- Makes the end joint of a robotic little finger bend together with the joint before it.
- Hinges A and B, each with a Ø3 mm pin, are 22 mm apart on one bone; datum A, angles from the line A to B toward the finger's back.
- Rear pin: Ø2 mm, 4 mm from A, at 20 degrees when the finger is straight and at 126 when fully bent.
- Front pin: Ø2 mm, 4.5 mm from B, at -62 degrees when straight and at -153 when bent.
- When bent, the line between the two Ø2 mm pins passes 2.53 mm from A's centre.
- The way through the bone is 2.1 mm wide.
- Load: a push of up to 250 N, when the finger is blocked.
- No lubrication. Needed: 5 a year.

With the finger straight, the two pins are 21.04 mm apart, and that fixes the length. The slot leaves room for 1.5 mm strip with 0.3 mm a side.

A bar 2.3 mm wide, centred on the pins, would reach within 1.4 mm of A's centre at full bend and foul the hinge pin, whose radius is 1.5 mm. So the bar runs off the outer side of each eye, 0.75 mm from its centre, and clears that pin by about 0.4 mm.

The offset costs bending. At 250 N the bar sees 250 / 3.45 = 72 MPa of push and 142 MPa of bending, about 215 MPa together. Hard 301 spring strip takes that easily and wears well on dry pins.

The eyes have a radius of 1.9 mm. The link is laser-cut flat, and its holes are reamed to 2.05 mm, because play here shows as slack at the fingertip.

CAD program (CadQuery, mm):

```python
"""Short middle link."""

import math
import cadquery as cq

# radius and angle of its pin in the head behind, and in the drum ahead; the bend of the joint behind; its sizes
END_LINK = dict(tail=(4, 20), nose=(4.5, -62), travel=(0, 107), pin=2, eye=1.9, bar=2.3)
LINK_T = 1.5
LINK_PLAY = 0.05
SHORT_MIDDLE_BONE = 22


def polar(r, angle):
    return r * math.cos(math.radians(angle)), r * math.sin(math.radians(angle))


def link_pins(length, link, bend, next_bend):
    """Its tail and its nose, as x and z in the bone that it runs through."""
    tail_r, tail_angle = link["tail"]
    nose_r, nose_angle = link["nose"]
    return cq.Vector(polar(tail_r, tail_angle + bend)), cq.Vector(length, 0) + cq.Vector(polar(nose_r, nose_angle - next_bend))


def link_length(length, link):
    """The joint ahead is straight when the joint behind is at its open stop."""
    tail, nose = link_pins(length, link, link["travel"][0], 0)
    return (nose - tail).Length


def link_eyes(length, link):
    """The centres of a link's tail and nose, about the middle of its bar."""
    rise = link["eye"] - link["bar"] / 2
    run = math.sqrt(link_length(length, link) ** 2 / 4 - rise ** 2)
    return [(-run, -rise), (run, rise)]


length = SHORT_MIDDLE_BONE
link = END_LINK
allowance = 0

eyes = link_eyes(length, link)
run, rise = eyes[1]
eye = link["eye"]
side = link["bar"] / 2
neck = run - math.sqrt(eye ** 2 - (side - rise) ** 2)  # where the bar's side runs into an eye

result = (
    cq.Workplane("XY")
    .moveTo(-run, side)
    .lineTo(neck, side)
    .threePointArc((run + eye, rise), (run, -side))
    .lineTo(-neck, -side)
    .threePointArc((-run - eye, -rise), (-run, side))
    .close()
    .extrude(LINK_T)
    .edges("|Z")
    .filter(lambda e: abs(e.Center().x) < run - eye / 2)
    .fillet(0.8)
    .faces(">Z")
    .workplane(origin=(0, 0, 0))
    .pushPoints(eyes)
    .hole(link["pin"] + LINK_PLAY - allowance)
)
```
